- Hinge pin for the small thumb lever that locks a kickstand's length.
- Datum: middle of the lever, on the hinge axis.
- Foot: two walls of glass-filled nylon with 3.1 mm holes. Their outer seats are 9.8 mm each side of the datum and 6.4 mm across.
- Lever: 14 mm wide overall, with 3.4 mm holes; it must swing freely.
- A spring coil, 3.6 mm inside, sits round the hinge between the lever's walls.
- Load: thumb and spring together, about 50 N. The lock's own load does not pass through here.
- It is fitted last, from one side, and never removed; fitting must not crack the nylon.
- Rain and road salt.
- 200,000 a year.

Strength hardly matters at 50 N; the nylon does. Upsetting a solid rivet would swell its shank in the hole and load the wall hard. A semi-tubular rivet needs only its thin end rolled outward, with far less force.

It is cold headed from soft C10C, so that the end rolls without splitting, and zinc plated first. The shank is 3 mm, which leaves 0.1 mm in the foot's holes and room for the lever and the coil to move.

The formed head is 5 mm across and 0.9 mm thick. The other end has a 2 mm hollow, rolled over to 5 mm as well, so both ends spread their hold on the nylon and still fit inside the 6.4 mm seats. Between them the grip is 19.6 mm, the distance from seat to seat, so the walls are held without being squeezed onto the lever.

The model, in CadQuery:

```python
"""Lever rivet. Semi-tubular; its hollow end is rolled over."""

import cadquery as cq

RIVET_D = 3
RIVET_HEAD_D = 5
RIVET_HEAD_H = 0.9
RIVET_HOLLOW = 2
RIVET_GRIP = 19.6

half, shank = RIVET_GRIP / 2, RIVET_D / 2
rivet = (
    cq.Workplane("XZ")
    .polyline([
        (0, -half - RIVET_HEAD_H),
        (RIVET_HEAD_D / 2, -half - RIVET_HEAD_H),
        (RIVET_HEAD_D / 2, -half),
        (shank, -half),
        (shank, half),
        (RIVET_HEAD_D / 2, half),
        (RIVET_HEAD_D / 2, half + 0.6),
        (RIVET_HOLLOW / 2, half + 0.6),
        (RIVET_HOLLOW / 2, half - 1),
        (0, half - 1),
    ])
    .close()
    .revolve(360, (0, 0), (0, 1))
    .faces("<Z or >Z")
    .edges("%CIRCLE")
    .fillet(0.45)
)

result = rivet
```
